- Job: the sacrificial piece of an end stop on a robot's swivel and shoulder. It takes the blow when an axis overruns at full speed, and is then replaced.
- Behind it: a flat steel seat with a clearance hole for an M6 screw, which comes through from the back.
- In front of it: a urethane buffer, 32 mm across, on a steel plate with an M6 nut. The plate's back must stand 45 mm from the seat, on the screw's axis.
- The screw holds seat, this piece and buffer together, and mustn't stop the buffer from being driven back.
- Must survive: 26 kN, the drive's peak push.
- Must absorb: 1,300 J, less some 90 J in the buffer, at no more than 50 kN.
- Surroundings: coolant mist.
- Quantity: 1,600 a year.

The cup has to stand 26 kN and give way below 50 kN, so I aim for 45 kN. A tube that folds keeps a fairly even force over a long stroke, which a solid block or a spring doesn't.

With 28 mm outside and a 3 mm wall, the section is π × 25 × 3 = 236 mm². At about 190 MPa it folds at 45 kN. Absorbing 1,210 J then takes 27 mm, and the hollow is 41 mm deep, which leaves room for the folds.

I choose 6063-T6 because it is ductile: the wall should fold, not split. The cup is turned from bar in one piece. A 4 mm floor carries the buffer's plate, with a 6.6 mm hole for the screw. The open rim stands on the seat, so the screw runs through the hollow and slides out backward as the cup folds. The force still has to be confirmed by crushing samples.

The part in CadQuery (millimetres):

```python
"""Crush cup."""

import cadquery as cq

LEAD = 0.5  # lead-in chamfer
CLEAR = {3: 3.4, 4: 4.5, 5: 5.5, 6: 6.6, 8: 9, 10: 11, 12: 13.5}

cup, wall, long = 28, 3, 45
CUP_FLOOR = 4

result = (
    cq.Workplane("XY")
    .circle(cup / 2)
    .extrude(long)
    .faces("<Z")
    .workplane()
    .hole(cup - 2 * wall, long - CUP_FLOOR)
    .faces("<Z or >Z")
    .edges()
    .chamfer(LEAD)
    .faces(">Z")
    .workplane()
    .hole(CLEAR[6], CUP_FLOOR + 1)
)
```
